- Houses the spindle that rolls a rover's gripper.
- Datum: the rear face is z = 0, forward is +z, and up is +y.
- Two bearings 12 × 28 × 8, at z = 3 to 11 and 18 to 26. The spindle's 17 mm collar turns between them.
- Behind: a plastic mount with a 27.8 spigot, 3 mm long, that holds the rear bearing. It has four M2.5 clearance holes on a 33 circle, at 0, 90, 180 and 270°.
- In front: a turning sleeve, 22 across, from z = 29.
- Above: a case 20 mm from the axis.
- A home switch, 4 × 12, looks at the collar from below, with its face 11.5 mm from the axis at z = 14.5.
- Load: fingertips pressed on the ground with 29 N, 272 mm ahead of the front bearing; 7.9 N·m.
- One a year, for dusty use.

Everything here lies round one axis, so the part is turned from 6061-T6 bar: 38 mm across and 28 long. That leaves 1 mm to the case above and 1 mm to the sleeve in front.

Both bearings sit in one straight bore of 27.99, 26 mm deep, so their seats are in line by themselves. A 2 mm lip with a 24 mm opening stops the front bearing by its outer ring. With centres 15 mm apart, 7.9 N·m puts about 530 N on the rear bearing and 560 on the front one, which a 5 mm wall carries easily.

The wall is also what the four M2.5 threads need: on a 33 circle they have about 1.2 mm of metal on each side, below the chamfer of the edge. The switch goes through a 4.1 mm radial hole at z = 14.5, between the bearings, and is glued there at the right depth.

The model, in CadQuery:

```python
"""Roll barrel."""

import cadquery as cq

PITCH = {2: 0.4, 2.5: 0.45, 3: 0.5, 4: 0.7, 5: 0.8, 6: 1, 6.35: 1.27, 22: 1, 25: 1.5, 25.4: 0.794}
PRESS = 0.01  # a seat that a bearing is pressed into is so much smaller (N7)
LEAD = 0.4  # lead-in chamfer
BEARINGS = {"626": (6, 19, 6), "688": (8, 16, 5), "696": (6, 15, 5), "6001": (12, 28, 8), "6002": (15, 32, 9), "6004": (20, 42, 12), "6201": (12, 32, 10), "6801": (12, 21, 5),
            "6901": (12, 24, 6), "708": (8, 22, 7), "7001": (12, 28, 8), "7004": (20, 42, 12)}
SPIGOT = 3
HOME_SWITCH = (4, 12)
GLUE_PLAY = 0.1
LIP = 2
BARREL_D = 38
BARREL_L = 28
BARREL_BOLTS = 33


def tap(m, depth):
    core = round(m - PITCH[m], 2) / 2
    floor = depth + 2 * PITCH[m]
    return (
        cq.Workplane("XZ")
        .polyline([(0, 0), (m / 2, 0), (m / 2, depth), (core, depth), (core, floor), (0, floor + 0.6 * core)])
        .close()
        .revolve(360, (0, 0), (0, 1))
        .val()
    )


def lip_d(size):
    """A shoulder that touches only a bearing's outer ring."""
    return BEARINGS[size][1] - (6 if BEARINGS[size][1] > 30 else 4)


SPINDLE_COLLAR = SPIGOT + BEARINGS["6001"][2], BARREL_L - LIP - BEARINGS["6001"][2]
SPINDLE_SET = sum(SPINDLE_COLLAR) / 2

barrel = (
    cq.Workplane("XY")
    .circle(BARREL_D / 2)
    .extrude(BARREL_L)
    .faces("<Z or >Z")
    .chamfer(1)
    .faces("<Z")
    .workplane()
    .hole(lip_d("6001"))
    .faces("<Z")
    .workplane()
    .hole(BEARINGS["6001"][1] - PRESS, BARREL_L - LIP)
    .faces("<Z")
    .edges(cq.selectors.RadiusNthSelector(0))
    .chamfer(LEAD)
)

bolt_hole = tap(2.5, 6)
bolt_holes = (
    cq.Workplane("XY")
    .polarArray(BARREL_BOLTS / 2, 0, 360, 4)
    .eachpoint(lambda loc: bolt_hole.moved(loc))
)
switch_hole = (
    cq.Workplane("XZ", origin=(0, 0, SPINDLE_SET))
    .circle((HOME_SWITCH[0] + GLUE_PLAY) / 2)
    .extrude(BARREL_D)
)

result = barrel.cut(bolt_holes).cut(switch_hole)
```
